Please draw the closing side of a hinge fork. It holds the bearing opposite the servo, on which a robot's head nods.

Take the bearing's axis as datum, z up. The bearing is a flanged F688: 8 x 16 x 5, with a flange 18 across and 1.1 thick, which lies on the outside. The fork's other half ends in an upright lip, flat from z −43.2 to −25.5 and 24 wide, with M3 nuts at x ±6, z −32.5. Your part lies flat on the outside of that lip.

The bearing sits on a pin that is already centred on the servo, so the part must be able to settle to it before it is fixed. A push on the head loads the bearing with up to 150 N, up or down. Dry, indoors. 100 a year.

Since bearing and lip lie in one plane, the part can stay flat: a laser-cut strip of S355, 2.66 mm thick, with no bends.

The bearing hole is reamed to 15.99 mm for a light press fit and chamfered at both mouths. The flange stops the bearing against the outer face, and the sheet's thickness gives the ring its seat. Round it I leave a head of 13 mm radius, 5 mm of steel beside the hole. The 150 N then makes about 150/(2 x 5 x 2.66) = 6 MPa, so strength decides nothing here.

The strip is 24 mm wide like the lip and ends 40.5 mm below the axis, which keeps it on the flat and off the bend. The two screw holes are 3.4 mm for M3. That play lets the bearing find the pin first; the screws are tightened afterwards, and the hinge doesn't bind.

CAD program (CadQuery, mm):

```python
"""Neck cheek, drawn lying flat about the bearing's axis, which is z here: y is the brief's z (up), and the face at z = 0 lies on the lip."""

import cadquery as cq

NOD_Z = 1285
SHEET = 2.66
NECK_PLATE_TOP = 1172
FLANGE_FACE = 64.5
YOKE_CHEEK = 12
YOKE_HEAD = 13
TIGHT = 0.02  # interference of a large bearing in its housing; shafts and the small bearings take a share of it. All rings are set with retaining compound.
LIP_H = 23
IDLER_SEAT = 16 - TIGHT / 2
BOTH = (1, -1)
CLEAR = {2: 2.4, 2.5: 2.9, 3: 3.4, 4: 4.5, 5: 5.5, 6: 6.6, 8: 9}  # clearance holes

LEAD_CHAMFER = 0.3  # at both mouths of a reamed hole


def lip_screws(half_width):
    """Where an idler cheek is screwed to its link: x, and the height above the base."""
    return [(s * (half_width - 6), LIP_H - 7) for s in BOTH]


def idler_cheek(reach, half_width, head):
    """About its bearing."""
    length = reach - 8
    flat = (
        cq.Workplane("XY")
        .center(0, -length / 2)
        .rect(2 * half_width, length)
        .extrude(SHEET)
        .edges("|Z")
        .fillet(3)
        .union(cq.Workplane("XY").circle(head).extrude(SHEET))
    )
    screws = (
        cq.Workplane("XY")
        .pushPoints([(x, z - reach) for x, z in lip_screws(half_width)])
        .circle(CLEAR[3] / 2)
        .extrude(SHEET)
    )
    seat = cq.Workplane("XY").circle(IDLER_SEAT / 2).extrude(SHEET)
    return (
        flat.cut(screws)
        .cut(seat)
        .edges("%CIRCLE")
        .edges(cq.selectors.RadiusNthSelector(2))  # screw holes, corners, then the seat
        .chamfer(LEAD_CHAMFER)
    )


YOKE_Z = NECK_PLATE_TOP + FLANGE_FACE
YOKE_REACH = NOD_Z - YOKE_Z

result = idler_cheek(YOKE_REACH, YOKE_CHEEK, YOKE_HEAD)
```
